We need the base plate of a nest that holds a wafer pod over a shelf; 2,000 a year, cleanroom, wiped from above. Keep it below 0.35 kg and within 270 x 270 mm. Datum is the wafer axis, y rearward, mm.

- Pins, 8.03 spigots, at (±115,−80) and (0,120), within 0.1. Shoulders above and feet below clamp the plate; up to 90 N each.
- Nozzles at (±82.5,135.5): 23 discs dip into the plate and float 2.5 sideways. Each hangs on three flush M4 screws, 45 circle, at 30°, 150°, 270°.
- Flush M3 screws: x −13/19 with y 84.75/101.25; x −11/31 with y −14/39; (−17.5,−47.5), (69.5,−47.5).
- M3 standoff studs: (±29,−46), (±99,−13), (52.5,−14), (36.5,61), (−37,2.5), (−21,44.5).
- Sight openings: 10 x 16.5 at (0,0), 10 x 7 at (0,27.5), 3.2 round at (0,−32).

The pod's weight goes from pin to foot through the clamped thickness, so the plate mainly holds positions. That allows 3 mm aluminium 6061-T6, anodised to wipe clean.

The screws set the thickness. A flush M4 head needs a 9 mm countersink, 2.1 mm deep over its 4.8 mm hole; 3 mm leaves a 0.9 mm land, and 2 mm would leave none. The standoffs also get 3 mm of thread.

A full rectangle would weigh about 0.52 kg. I keep a middle strip, arms to the front pins and round lobes of 29 mm radius at the nozzles, which gives about 0.31 kg. The lobes leave 2 mm outside the M4 countersinks. The nozzle holes are 32.5 mm: a 23 mm disc shifted 2.5 mm still clears by 2.25 mm.

The outline and nozzle holes are laser cut. The pin holes are reamed in one set-up, because a laser edge won't hold a press fit or the 0.1 mm position.

The model, in build123d:

```python
"""Plate."""

import math
from build123d import *

PLATE_T = 3
PINS = [(-115, -80), (115, -80), (0, 120)]
PIN_HOLE = 8
ARM_X, ARM_FRONT, ARM_BACK, ARM_TIP = 126, -89, -31.5, 24
FRONT_Y, BACK_Y = -56.5, 133.5
LOBE_R, WAIST_R, CORNER_R, NOTCH_R = 29, 50, 10, 5
NOZZLE_X, NOZZLE_Y, NOZZLE_HOLE = 82.5, 135.5, 32.5
NOZZLES = [(-NOZZLE_X, NOZZLE_Y), (NOZZLE_X, NOZZLE_Y)]
SENSOR_WINDOW, LINK_WINDOW = (16.5, 10), (10, 7)
SENSOR_AT, LINK_AT, LAMP_AT, LAMP_HOLE = (0, 0), (0, 27.5), (0, -32), 3.2
M3_CLEAR, M3_SINK, M4_CLEAR, M4_SINK = 3.4, 6.8, 4.8, 9
FRAME_CIRCLE = 45
POST_X, POST_Y, ARM_POST_X, ARM_POST_Y = 29, -46, 99, -13
TEE_POSTS = [(-POST_X, POST_Y), (POST_X, POST_Y)]  # studs for the two tube tees that hang under the plate
LEFT_POST, RIGHT_POST = (-ARM_POST_X, ARM_POST_Y), (ARM_POST_X, ARM_POST_Y)
HOSE_POST, FEED_POST = (52.5, -14), (36.5, 61)
FILTER_AT, FILTER_EAR = (-POST_X, 23.5), (8, 21)
FILTER_POSTS = [(FILTER_AT[0] + s * FILTER_EAR[0], FILTER_AT[1] + s * FILTER_EAR[1]) for s in (-1, 1)]
BRACKET_X = 26
BRACKET_W = 97
TAB_W, TAB_HOLE_Y = 10, 9
TAB_X = (BRACKET_W - TAB_W) / 2
BLOCK_AT, BLOCK_PITCH = (3, 93), (32, 16.5)
BOARD_AT, BOARD_PITCH = (10, 12.5), (42, 53)


def grid(centre, pitch):
    return [(centre[0] + i * pitch[0] / 2, centre[1] + j * pitch[1] / 2) for i, j in ((-1, -1), (1, -1), (1, 1), (-1, 1))]


def toward(start, length, angle):
    return (start[0] + length * math.cos(math.radians(angle)), start[1] + length * math.sin(math.radians(angle)))


FRAME_HOLES = [toward((0, 0), FRAME_CIRCLE / 2, angle) for angle in (30, 150, 270)]
FRAME_SCREWS = [(x + dx, y + dy) for x, y in NOZZLES for dx, dy in FRAME_HOLES]
BLOCK_SCREWS, BOARD_SCREWS = grid(BLOCK_AT, BLOCK_PITCH), grid(BOARD_AT, BOARD_PITCH)
BRACKET_SCREWS = [(BRACKET_X + s * TAB_X, FRONT_Y + TAB_HOLE_Y) for s in (-1, 1)]
M3_SCREWS = BLOCK_SCREWS + BOARD_SCREWS + BRACKET_SCREWS
LONG_POSTS, SHORT_POSTS = [*TEE_POSTS, LEFT_POST, HOSE_POST, *FILTER_POSTS], [RIGHT_POST, FEED_POST]
POSTS = LONG_POSTS + SHORT_POSTS  # all M3, the two short ones too


def near(sketch, *points):
    return [sketch.vertices().sort_by_distance((*p, 0))[0] for p in points]


def plate_outline():
    lobe = (NOZZLE_X, NOZZLE_Y)
    outer, inner = toward(lobe, LOBE_R, -45), toward(lobe, LOBE_R, 135)
    waist_x = (ARM_X + ARM_BACK + outer[0] - outer[1]) / 2  # where the two 45 degree flanks meet
    waist = (waist_x, ARM_X + ARM_BACK - waist_x)
    arm = [(ARM_X - ARM_TIP, ARM_FRONT), (ARM_X, ARM_FRONT), (ARM_X, ARM_BACK)]
    notch, back = (arm[0][0] + ARM_FRONT - FRONT_Y, FRONT_Y), (inner[0] - inner[1] + BACK_Y, BACK_Y)
    with BuildSketch() as outline:
        with BuildLine():
            Polyline(inner, back, (0, BACK_Y), (0, FRONT_Y), notch, *arm, waist, outer)
            ThreePointArc(outer, toward(lobe, LOBE_R, 45), inner)
        make_face()
        fillet(near(outline, *arm, back), CORNER_R)
        fillet(near(outline, notch), NOTCH_R)
        fillet(near(outline, waist), WAIST_R)
        mirror(about=Plane.YZ)
        with Locations(*NOZZLES):
            Circle(NOZZLE_HOLE / 2, mode=Mode.SUBTRACT)
        with Locations(SENSOR_AT):
            SlotOverall(*SENSOR_WINDOW, rotation=90, mode=Mode.SUBTRACT)
        with Locations(LINK_AT):
            SlotOverall(*LINK_WINDOW, mode=Mode.SUBTRACT)
    return outline.sketch


with BuildPart() as plate:
    extrude(plate_outline(), amount=PLATE_T, dir=(0, 0, 1))
    with Locations((0, 0, PLATE_T)):
        for places, d in ((PINS, PIN_HOLE), ([LAMP_AT], LAMP_HOLE), (POSTS, 3)):
            with Locations(*places):
                Hole(d / 2)
        for places, d, sink in ((FRAME_SCREWS, M4_CLEAR, M4_SINK), (M3_SCREWS, M3_CLEAR, M3_SINK)):
            with Locations(*places):
                CounterSinkHole(d / 2, sink / 2, counter_sink_angle=90)

result = plate.part
```
